We need a folding rotor blade for a toy quadcopter; two of them make a rotor that turns anticlockwise seen from above. Take the hinge pin's axis as datum, with x along the span.

The pin is 2.4 mm across and stands 5.6 mm from the rotor's axis. The blade's root turns freely in a gap of 2.5 mm between hub and cap, beside a central boss 4.5 mm across. Spin alone must throw it open. The tip may reach 60 mm from the rotor's axis.

Each blade lifts 17 g at 7,200 rpm and 25 g at 8,700 rpm, its top speed. It will hit furniture and fingers, and must neither splinter nor cut. Volume is 800,000 a year.

A blade that strikes furniture should bend and spring back, so I mould it in polypropylene, which also turns easily on a plastic pin. The mould parts along the twisted middle surface of the aerofoil and is gated at the root.

The root is an eye 6.4 mm across and 2.2 mm thick, with a 2.6 mm hole. That leaves 0.15 mm to the central boss and 0.3 mm of total end play. At about 0.5 g, with its centre 26 mm from the rotor's axis, the blade pulls 0.0005 x 0.026 x 911² = 11 N at top speed. Across the eye, 3.8 x 2.2 mm, that is only 1.3 MPa.

A rounded pad leads from the eye into the aerofoil. The chord is widest, about 14.6 mm, at 14 mm from the pin, and narrows toward the tip, 55 mm from the rotor's axis. Measured along the pin, the section is 1.1 mm thick in the middle; square to the surface that is about 1.05 mm. Blunt edges with square corners can still cut a finger at the tip's 911 x 0.055 = 50 m/s, so both edges are half-rounds 0.8 mm across, and the mould parts on their outermost line. The tip is rounded to 0.3 mm across its end, and its two corners to 1 mm as seen from above.

The part in build123d (millimetres):

```python
"""Blade A."""

from functools import cache
from build123d import *

PLAY = 0.2
PIN_D = 2.4
ROOT_THICK = 2.2
ROOT_D = 6.4
PAD_LONG = 10.5
BLADE_ROWS = [(2, 1.6, 0.3, -1.6, -0.3, 0), (6, 4.0, 1.0, -4.4, -1.7, 0.3), (10, 5.3, 1.2, -7.2, -3.0, 0.7), (14, 5.7, 1.1, -8.2, -3.5, 0.8),
              (22, 5.4, 0.3, -7.2, -3.7, 0.7), (35, 4.2, -1.1, -5.3, -4.1, 0.5), (47, 3.0, -2.5, -3.6, -4.5, 0.2), (48.5, 2.36, -2.79, -3.36, -4.5, 0.14)]
# The rounded tip: rows as above, each with what the round takes off its top and bottom
TIP_ROWS = [(48.9, 2.09, -2.88, -3.27, -4.48, 0.12, 0), (49.2, 1.88, -2.95, -3.06, -4.43, 0.1, 0), (49.38, 1.65, -3.01, -2.82, -4.36, 0.08, 0.06),
            (49.47, 1.41, -3.08, -2.59, -4.29, 0.07, 0.17), (49.5, 1.17, -3.15, -2.35, -4.2, 0.06, 0.3)]
BLADE_THICK, BLADE_EDGE = 1.1, 0.8  # the edges are half-round


def eased(rows, step):
    """Rows at even steps, on curves that pass through the given rows and never overshoot them."""
    rates = [[(v - u) / (b[0] - a[0]) for u, v in zip(a, b)] for a, b in zip(rows, rows[1:])]
    slopes = [rates[0], *([2 * p * q / (p + q) if p * q > 0 else 0 for p, q in zip(a, b)] for a, b in zip(rates, rates[1:])), rates[-1]]
    count, out = round((rows[-1][0] - rows[0][0]) / step), []
    for i in range(count + 1):
        s = rows[0][0] + (rows[-1][0] - rows[0][0]) * i / count
        k = max(j for j in range(len(rows) - 1) if rows[j][0] <= s)
        h = rows[k + 1][0] - rows[k][0]
        t = (s - rows[k][0]) / h
        out.append([(1 + 2 * t) * (1 - t) ** 2 * a + t * (1 - t) ** 2 * h * p + t * t * (3 - 2 * t) * b + t * t * (t - 1) * h * q
                    for a, b, p, q in zip(rows[k], rows[k + 1], slopes[k], slopes[k + 1])])
    return out


def curve(*points):
    return Edge.make_spline([Vector(p) for p in points], parameters=list(range(len(points))))


def blade_section(row, thinned=0):
    """A section with half-round edges, thinned by so much at its top and at its bottom."""
    x, lead_y, lead_z, trail_y, trail_z, camber = row
    middle = Vector(x, (lead_y + trail_y) / 2, (lead_z + trail_z) / 2 + camber)
    rise, r = Vector(0, 0, BLADE_THICK / 2 - thinned), BLADE_EDGE / 2 - thinned
    line, rounds = curve((x, trail_y, trail_z), middle, (x, lead_y, lead_z)), []
    for end, inward in ((0, r), (1, -r)):
        along = line % end
        centre, up = line @ end + along * inward, Vector(0, -along.Z, along.Y) * r
        rounds.append((centre + up, line @ end, centre - up))
    tail, nose = rounds
    top, bottom = curve(tail[0], middle + rise, nose[0]), curve(tail[2], middle - rise, nose[2])
    return Wire([top, Edge.make_three_point_arc(*nose), bottom, Edge.make_three_point_arc(*tail[::-1])])


@cache
def make_blade_a():
    """Turns anticlockwise seen from above."""
    sections = [blade_section(row) for row in eased(BLADE_ROWS, 2)]
    sections += [blade_section(row, thinned) for *row, thinned in TIP_ROWS]
    with BuildPart() as blade:
        with BuildSketch():
            Circle(ROOT_D / 2)
            with Locations((PAD_LONG / 2 + 0.5, -0.3)):
                Ellipse(PAD_LONG / 2 - 0.5, ROOT_D / 2 - 0.1)
        extrude(amount=ROOT_THICK / 2, both=True)
        add(Solid.make_loft(sections))
        Hole((PIN_D + PLAY) / 2)
    return blade.part


result = make_blade_a()
```
